- Guides a chromed 19 mm column in a wider tube, and grips it when a clamp round that tube is tightened. The clamp must not mark the column.
- Datum: top face of the clamp, 35 mm across.
- The clamp has a lip at the top, 3 mm thick with a 21.2 mm opening. Directly below it begins the outer tube, 22 mm inside.
- Clamp and tube are both slit on one side, 3 mm wide. The tube's slit runs 40 mm down from its top end.
- Load: 22 N of weight and 2 N m of bending from the column.
- It must stay in place when the column is pulled out, and go in without tools.
- Adjusted by hand, indoors; 5 needed a year.

Acetal slides on chrome without scratching it and is springy enough to snap in. Five pieces are quickly turned from bar.

The body is 21.85 mm outside and 19.1 mm inside, so it has 0.15 mm of play in the tube and 0.1 mm round the column. A 3 mm slit down one side lets it close. Taking up the 0.1 mm round the column uses about 0.3 mm of the slit, so it never closes fully.

The body reaches 37 mm below the datum, which is 34 mm into the tube. That's inside the 40 mm slit, so the tube can close on it. With the 7 mm flange, the column is guided over 44 mm.

A groove 3.2 mm long and 20.7 mm in diameter takes the clamp's lip. The body below it is 0.65 mm larger than the lip's opening, so it springs through and stays. The 33 mm flange rests on the clamp.

The model, in FreeCAD:

```python
"""Tube bushing. A slit sleeve that grips the upper tube all round; Z = 0 is the underside of its flange."""

import FreeCAD as App
import Part
from FreeCAD import Vector

CLAMP_SLIT = 3
BUSHING_FLANGE_D, BUSHING_FLANGE_H, BUSHING_D, BUSHING_L, BUSHING_BORE = 33, 7, 21.85, 37, 19.1
BUSHING_NECK, BUSHING_NECK_L = 20.7, 3.2  # the clamp's lip snaps into this groove
LEAD_IN = 0.5


def half_section(*points):
    """A face of (radius, height) points, to revolve about Z."""
    corners = [Vector(r, 0, z) for r, z in points]
    return Part.Face(Part.makePolygon(corners + corners[:1]))


bore, neck, body, flange = BUSHING_BORE / 2, BUSHING_NECK / 2, BUSHING_D / 2, BUSHING_FLANGE_D / 2
bushing = half_section(
    (bore, -BUSHING_L),
    (body - LEAD_IN, -BUSHING_L),
    (body, LEAD_IN - BUSHING_L),
    (body, -BUSHING_NECK_L),
    (neck, -BUSHING_NECK_L),
    (neck, 0),
    (flange, 0),
    (flange, BUSHING_FLANGE_H - 2),
    (flange - 2, BUSHING_FLANGE_H),
    (bore + LEAD_IN, BUSHING_FLANGE_H),
    (bore, BUSHING_FLANGE_H - LEAD_IN),
).revolve(Vector(0, 0, 0), Vector(0, 0, 1), 360)
slit = Part.makeBox(BUSHING_FLANGE_D, CLAMP_SLIT, 2 * BUSHING_L, Vector(0, -CLAMP_SLIT / 2, -BUSHING_L))
bushing = bushing.cut(slit)

result = bushing
Part.show(result)
```
